This is the front half of a friendly robot head, painted white, 60 a year. The datum is the nod axis on the centre plane, where it meets the rear half. The head nods 15 degrees each way over a fixed body rim, whose inner edge is 82 mm from the neck's centre line at the sides, 84 mm in front and behind, and 118 mm below the axis. A neck column 26 mm thick comes up inside. No finger may fit between head and rim. The face shows 202 × 120 mm, centred 7 mm below the axis, through a 2 mm window seated 93 mm forward. An inner cradle, 80 mm forward, holds the shell by four 3.5 mm screws, at ±38 mm, 64 mm up and 76 mm down. A camera with a 27 mm lens looks out 92 mm forward and 108 mm up, tilted up 24 degrees. Two 2.9 mm screws, 38 mm apart, hold it. A 2 mm bezel, bonded in, lines the face and holds the window down. Behind the window a display of 184 × 114 mm stands on the cradle, its front 90 mm forward. Four 3.5 mm screws draw the rear half up, at ±70 mm, 88 mm up, and at ±78 mm, 74 mm down. The two halves hold a 100 mm ear cap between them on each side, centred 134 mm out and 11 mm below the axis, and tilted down 6 degrees. Hands may press down with 100 N.

At 60 a year a shell with this many seats is best sintered in PA12, which is tough and takes paint. No tool is needed, and bosses grow straight out of the 2.5 mm wall.

The underside is part of a sphere of 141 mm about the nod axis. The rim's edge is at most 145 mm away, so the gap is 4 mm at most wherever the sphere faces the rim. The neck opening is 103 mm across. At full nod its edge is 3 mm from the column on one side and about 6 mm from the rim on the other, so there is little room to make the hole smaller or larger.

The face is a drafted pocket with a floor for the window and a 180 × 110 mm hole for the picture. Four 9 mm bosses reach back to the cradle and four of 10 mm to the seam. The decorative grooves are 4 mm deep, more than the wall, so a rib runs behind each.

CAD program (CadQuery, mm):

```python
"""Head front."""

import math
import cadquery as cq


def sin(degrees):
    return math.sin(math.radians(degrees))


def cos(degrees):
    return math.cos(math.radians(degrees))


def tan(degrees):
    return math.tan(math.radians(degrees))


def pair(x, *rest):
    """A point and its mirror image across the centre plane."""
    return [(x, *rest), (-x, *rest)]


GLUE = 0.2  # bond line under bonded fittings
HEAD = [(-130, 54.5, 54.5, 54.5, 2.0), (-122, 70.5, 70.5, 70.5, 2.0), (-113, 84, 84, 84, 2.0), (-92, 107, 107, 107, 2.1), (-66, 125, 122, 123, 2.5),
        (-35, 137, 127, 133, 2.7), (0, 142, 128, 137, 2.75), (34, 139, 126, 135, 2.7), (66, 131, 119, 127, 2.55), (96, 116, 106, 113, 2.35), (122, 96, 88, 93, 2.15),
        (140, 71, 65, 69, 2.05), (152.5, 41, 38, 40, 2.0), (158, 8, 7, 8, 2.0)]
HEAD_WALL, HEAD_SEAM = 2.5, 0.3
NECK_OPENING = 103  # at full nod its edge stays within 6 of the body's rim, too near for a finger
CREST_W, CREST_RISE, CREST_SLIM = 92, 7, 0.975
FACE_Z, FACE_Y = -7, -93
FACE, FACE_FULL = (101, 60), (4.2, 3.1)  # half width and height; fullness above and below
FACE_DRAFT, FACE_MASK, BEZEL_T = 9, (180, 110, 42), 2
GROOVE = [(98, 22), (112, 38), (128, 53), (150, 66)]  # seen from the front
GROOVE_W = 4.5
GROOVE_DEEP = 4  # a rib inside carries the wall round it
CAMERA_AT, CAMERA_TILT, LENS_D, LENS_RING = (0, -92, 108), 24, 27, 39
LENS_LONG = 9
CAMERA_HOLES = 38
HEAD_SCREWS = pair(70, 88) + pair(78, -74)
CRADLE_SCREWS, CRADLE_Y = pair(38, 64) + pair(38, -76), -80
EAR_AT = (134, 0, -11)
EAR_TILT = 6
EAR_D = 100
PILOT = {2.9: 2.3, 3.5: 2.7, 4.2: 3.3}  # thread-forming screws in nylon


def full_ellipse(angle, n):
    """A point on the unit outline of fullness n."""
    r = (abs(cos(angle)) ** n + abs(sin(angle)) ** n) ** (-1 / n)
    return r * cos(angle), r * sin(angle)


def closed_spline(points):
    p = [cq.Vector(*q) for q in points]
    ends = [((p[k + 1] - p[k - 1]) * 8 - p[k + 2] + p[k - 2]) * (1 / 12) for k in (0, -1)]
    edge = cq.Edge.makeSpline(p, tangents=ends, periodic=True, parameters=list(range(len(p) + 1)), scale=False)
    return cq.Wire.assembleEdges([edge])


CAMERA = cq.Plane(CAMERA_AT, (1, 0, 0), (0, -cos(CAMERA_TILT), sin(CAMERA_TILT)))
EAR = cq.Plane(EAR_AT, (0, 1, 0), (cos(EAR_TILT), 0, -sin(EAR_TILT)))


def head_solid(depth, slim=1, rise=0):
    """All that lies deeper than depth under the head's skin; slimmed and raised, it gives the crest."""
    sections = []
    for k, (z, half, front, back, n) in enumerate(HEAD):
        below, above = HEAD[max(k - 1, 0)], HEAD[min(k + 1, len(HEAD) - 1)]
        lean = math.degrees(math.atan2(below[1] - above[1], above[0] - below[0]))
        inward, points = depth * cos(lean), []
        for angle in range(7, 367, 15):
            u, v = full_ellipse(angle + 0.5, n)
            points.append(((half - inward) * u, ((back if v > 0 else front) - inward) * v * slim, z - depth * sin(lean) + rise))
        sections.append(closed_spline(points))
    return cq.Workplane(obj=cq.Solid.makeLoft(sections))


def face_outline(grow, rise):
    points = [full_ellipse(angle, FACE_FULL[sin(angle) < 0]) for angle in range(-90, 270, 10)]
    return closed_spline([((FACE[0] + grow) * u, FACE_Y - rise, FACE_Z + (FACE[1] + grow) * v) for u, v in points])


def face_recess(grow, start):
    """The drafted pocket for the face, grown all round, from this far in front of its floor."""
    return cq.Workplane(obj=cq.Solid.makeLoft([face_outline(grow + rise * tan(FACE_DRAFT), rise) for rise in (start, 45)]))


def ear_discs(radius, start, height):
    """A disc on the axis of each ear, from this far outside its seat plane."""
    disc = cq.Workplane(EAR).workplane(offset=start).circle(radius).extrude(height)
    return disc.union(disc.rotate((0, 0, 0), (0, 0, 1), 180))


def head_blank():
    """The whole head as one hollow shell with its crest, ear seats and neck opening."""
    crest = head_solid(0, CREST_SLIM, CREST_RISE).intersect(
        cq.Workplane("XY", origin=(0, 0, 30)).box(CREST_W, 300, 150, centered=(True, True, False))
    )
    cavity = (
        head_solid(HEAD_WALL)
        .union(cq.Workplane("XY", origin=(0, 0, HEAD[0][0] - 5)).circle(NECK_OPENING / 2).extrude(10))
        .cut(ear_discs(EAR_D / 2 + 4.5, -9, 30))
    )
    return (
        crest.union(head_solid(0))
        .cut(cavity)
        .cut(ear_discs(EAR_D / 2 + 1.5, -6, 30))
        .cut(ear_discs(EAR_D / 2 - 7.7, -12, 12))
    )


def post_to_wall(points, d, start, room):
    """Bosses that run from a plane across the robot out to a shell, trimmed to the given room."""
    return cq.Workplane("XZ", origin=(0, start, 0)).pushPoints(points).circle(d / 2).extrude(260).intersect(room)


def groove_strips(width, depth, end):
    """Along the groove from each upper corner of the face toward the ear: all above this depth, as far back as this y."""
    curve = cq.Edge.makeSpline([cq.Vector(*p) for p in GROOVE])
    edges = []
    for s in (1, -1):
        points = []
        for k in range(7):
            p, t = curve.positionAt(k / 6), curve.tangentAt(k / 6)
            points.append((p.x - t.y * s * width / 2, p.y + t.x * s * width / 2))
        edges.append(points)
    back = edges[1][::-1]
    prism = (
        cq.Workplane("XZ", origin=(0, end, 0))
        .spline(edges[0], parameters=list(range(7)), scale=False)
        .lineTo(*back[0])
        .spline(back[1:], parameters=list(range(7)), scale=False, includeCurrent=True)
        .close()
        .extrude(150)
    )
    return prism.union(prism.mirror("YZ")).cut(head_solid(depth))


half = head_blank().intersect(cq.Workplane("XY").box(400, 200, 400).translate((0, -100 - HEAD_SEAM, 0)))
room = head_solid(HEAD_WALL - 0.8)

shell = (
    half
    .union(face_recess(BEZEL_T + GLUE + HEAD_WALL, -HEAD_WALL).intersect(room))
    .union(post_to_wall(HEAD_SCREWS, 10, 0, room))
    .union(post_to_wall(CRADLE_SCREWS, 9, CRADLE_Y, room))
    .union(cq.Workplane(CAMERA).workplane(offset=-LENS_LONG).circle(LENS_RING / 2 + 4.5).extrude(30).intersect(room))
    .union(groove_strips(GROOVE_W + 2 * HEAD_WALL, GROOVE_DEEP + HEAD_WALL, -HEAD_SEAM).intersect(room))
    .cut(face_recess(BEZEL_T + GLUE, 0))
    .cut(groove_strips(GROOVE_W, GROOVE_DEEP, HEAD_WALL))
)

mask = cq.Sketch().rect(FACE_MASK[0], FACE_MASK[1]).vertices().fillet(FACE_MASK[2])
shell = shell.cut(cq.Workplane("XZ", origin=(0, FACE_Y - 1, FACE_Z)).placeSketch(mask).extrude(-HEAD_WALL - 2))

shell = (
    shell
    .cut(cq.Workplane(obj=cq.Solid.makeCone(LENS_D / 2 + 0.3, LENS_RING - LENS_D / 2, 14, CAMERA.origin, CAMERA.zDir)))
    .cut(cq.Workplane(CAMERA).workplane(offset=-LENS_LONG - 1).circle(LENS_D / 2 + 0.3).extrude(2 * LENS_LONG + 2))
    .cut(cq.Workplane(CAMERA).workplane(offset=-LENS_LONG).pushPoints(pair(CAMERA_HOLES / 2, 0)).circle(PILOT[2.9] / 2).extrude(9))
    .cut(cq.Workplane("XZ").pushPoints(HEAD_SCREWS).circle(PILOT[3.5] / 2).extrude(12))
    .cut(cq.Workplane("XZ", origin=(0, CRADLE_Y, 0)).pushPoints(CRADLE_SCREWS).circle(PILOT[3.5] / 2).extrude(12))
)

result = shell
```
